A small pinion joins two stages of a servo's gear train. It spins freely on a fixed, hardened 2 mm pin at up to 3,400 rpm, with grease put in once for life.

Heights are from its lower end face.
- A brass bush lies 0.05 mm below that face, and another gear on the same pin starts at 3.45 mm.
- It is driven by a brass wheel 1 mm thick with a plain round bore of 3.60 mm. The wheel's underside is at 0.15 mm. The torque between them is 0.045 N·m at stall.
- It drives a wheel of 53 teeth, module 0.3, 20°, profile shift −0.45, between 1.55 and 3.05 mm. The centres are 9.6 mm apart, give or take nearly 0.1, and the ratio is 4.82:1.

Yearly need: 100,000.

It is gear and bearing in one, so the material must run well on hardened steel. I take phosphor bronze bar, turned and hobbed.

Eleven teeth give the ratio. A +0.35 profile shift keeps them from being undercut, and they are thinned by 0.04 for centres that come close. The tooth force is 45 / 1.65 = 27 N.

At the lower end the teeth are turned down to stubs 3.65 across over 1.15 mm. Pressed into the 3.60 bore, they bite into the brass and carry the torque. The shoulder above them sets the wheel's height and leaves this end 0.15 proud as the thrust face.

The bore is 2.03, for 0.03 clearance on the pin. Under the stubs it opens to 2.10, because the press fit closes it there. At 3.4 long the pinion keeps 0.1 mm of float between its neighbours.

The part in CadQuery (millimetres):

```python
"""First pinion."""

from math import acos, cos, pi, radians, sin, tan
import cadquery as cq

FIRST_PINION = (0.3, 11, 0.35, 0.04)
PRESSURE_ANGLE = 20
RUNNING_BORE = 2.03
FIRST_FACE = 1
FIRST_L = 3.4
FIRST_STUB = 3.65
FIRST_RELIEF = 2.1
THRUST = 0.15
BREAK = 0.1


def tip_radius(gear):
    module, count, shift, _ = gear
    return module * (count / 2 + 1 + shift)


def teeth(gear):
    """Outline of involute teeth, the first tooth on +X."""
    module, count, shift, backlash = gear
    pressure, pitch = radians(PRESSURE_ANGLE), module * count / 2
    base, root, tip = pitch * cos(pressure), pitch - module * (1.25 - shift), tip_radius(gear)
    thickness = module * (pi / 2 + 2 * shift * tan(pressure)) - backlash

    def flank(r, tooth, side):
        roll = acos(min(base / r, 1))
        a = 2 * pi * tooth / count + side * (thickness / (2 * pitch) + tan(pressure) - pressure - tan(roll) + roll)
        return r * cos(a), r * sin(a)

    middle = (base + tip) / 2
    outline = cq.Workplane("XY").moveTo(*flank(root, 0, -1))
    for k in range(count):
        outline = (
            outline.lineTo(*flank(base, k, -1))
            .threePointArc(flank(middle, k, -1), flank(tip, k, -1))
            .threePointArc(flank(tip, k, 0), flank(tip, k, 1))
            .threePointArc(flank(middle, k, 1), flank(base, k, 1))
            .lineTo(*flank(root, k, 1))
            .threePointArc(flank(root, k + 0.5, 0), flank(root, k + 1, -1))
        )
    return outline.close()


def pinion(gear, length, stub, stub_length, bore):
    """A pinion whose teeth are turned down to stubs at its lower end, where they bite into the wheel."""
    outside = tip_radius(gear) + 1
    turned = (
        cq.Workplane("XZ")
        .polyline([(stub / 2 - THRUST, 0), (outside, 0), (outside, stub_length), (stub / 2, stub_length), (stub / 2, 2 * THRUST)])
        .close()
        .revolve(360, (0, 0), (0, 1))
    )
    return (
        teeth(gear)
        .extrude(length)
        .cut(turned)
        .cut(cq.Workplane("XY").circle(bore / 2).extrude(length))
        .edges("%CIRCLE")
        .filter(lambda e: e.IsClosed())
        .chamfer(BREAK)
    )


part = pinion(FIRST_PINION, FIRST_L, FIRST_STUB, FIRST_FACE + THRUST, RUNNING_BORE)
# the bore is wider under the stubs, where the press fit closes it
part = part.cut(cq.Workplane("XY").circle(FIRST_RELIEF / 2).extrude(FIRST_FACE + THRUST))

result = part
```
